A school blackboard turns on two 12 mm steel studs, one in each wooden post. I need the piece on the post's inner face that carries the stud and gives the board's brake something to rub on. That's 400 a year.

Take the stud's centre as datum. The post's inner face is flat for 33 mm to each side and up to 265 mm above. It has a slot 14 mm wide, from the stud to the open top, where its mouth widens to 30 mm. The board is lowered in from above, studs in the slots, and may be built a millimetre too wide.

A leather ring on the board, 60 mm across and centred on the stud, is pressed against your piece with 770 N and slides on it. The stud brings 60 N down and 30 N forwards or back. The stud must not wear the wood. Expect chalk dust and damp sponges.

Steel has to carry the stud, so this is a plate of 3 mm S235, laser cut and zinc plated. Its slot is 12.6 mm wide and ends in a half round at the datum. The post's slot is 0.7 mm wider on each side, so the stud bears only on steel: 60 N on 12 x 3 mm is 1.7 MPa.

The plate is 60 mm wide and reaches 56 mm down, which backs the leather everywhere except at the slot. It runs 264 mm up, almost to the end of the flat, so that the board is guided from the start.

The mouth opens by 8 mm to each side. The top is ground to a 15 degree ramp, from 0.5 mm to full thickness, which gives a wide board 2.5 mm of lead-in. Four countersunk screws sit 20 mm to either side, 40 mm below and 232 mm above the datum, clear of the leather. Under each countersink 1.25 mm of steel is left.

The part in FreeCAD (millimetres):

```python
"""Inner plate. Open at the top, like the post. The board is lowered in over the ramp, which springs the post aside if the board is wide."""

import math

import FreeCAD as App
import Part
from FreeCAD import Vector

FLARE = 8
PLATE_W, PLATE_T, PLATE_UP, PLATE_DOWN, PLATE_R = 60, 3, 264, 56, 3  # up and down from the pivot
PLATE_SCREWS = [(y, z) for y in (-20, 20) for z in (-40, 232)]
RAMP_LAND, RAMP_ANGLE = 0.5, 15  # lead-in for the board at the top of the inner plate
STUD = 12
PLAY = 0.6  # of the stud in its slot
PLATE_SCREW = (4, 25)
CLEARANCE = {3: 3.4, 4: 4.5}


def prism(points, direction):
    return Part.Face(Part.makePolygon(points + points[:1])).extrude(direction)


def slot_mouth(width):
    """The funnel at the open end of a slot, which lies at the origin and looks along +y."""
    return prism(
        [
            Vector(-width / 2 - FLARE, 0, 0),
            Vector(-width / 2, -FLARE, 0),
            Vector(width / 2, -FLARE, 0),
            Vector(width / 2 + FLARE, 0, 0),
        ],
        Vector(0, 0, PLATE_T),
    )


def make_outer_plate():
    """The plate before its slot and ramp are cut, with a round hole for the stud at the origin."""
    d = PLATE_SCREW[0]
    plate = Part.makeBox(PLATE_W, PLATE_UP + PLATE_DOWN, PLATE_T, Vector(-PLATE_W / 2, -PLATE_DOWN, 0))
    corners = [e for e in plate.Edges if abs(e.tangentAt(e.FirstParameter).z) > 0.9]
    plate = plate.makeFillet(PLATE_R, corners)
    plate = plate.cut(Part.makeCylinder((STUD + PLAY) / 2, PLATE_T))
    for y, z in PLATE_SCREWS:
        plate = plate.cut(Part.makeCylinder(CLEARANCE[d] / 2, PLATE_T, Vector(y, z, 0)))
        plate = plate.cut(Part.makeCone(0, d, d, Vector(y, z, PLATE_T - d)))  # 90 degree countersink
    return plate


slot = Part.makeBox(STUD + PLAY, PLATE_UP, PLATE_T, Vector(-(STUD + PLAY) / 2, 0, 0))
slot = slot.fuse(slot_mouth(STUD + PLAY).translated(Vector(0, PLATE_UP, 0))).removeSplitter()

run = PLATE_T / math.tan(math.radians(RAMP_ANGLE))
ramp = prism(
    [
        Vector(-PLATE_W, PLATE_UP - run, RAMP_LAND + PLATE_T),
        Vector(-PLATE_W, PLATE_UP + run, RAMP_LAND - PLATE_T),
        Vector(-PLATE_W, PLATE_UP + run, RAMP_LAND + PLATE_T),
    ],
    Vector(2 * PLATE_W, 0, 0),
)

result = make_outer_plate().cut(slot).cut(ramp).removeSplitter()
Part.show(result)
```
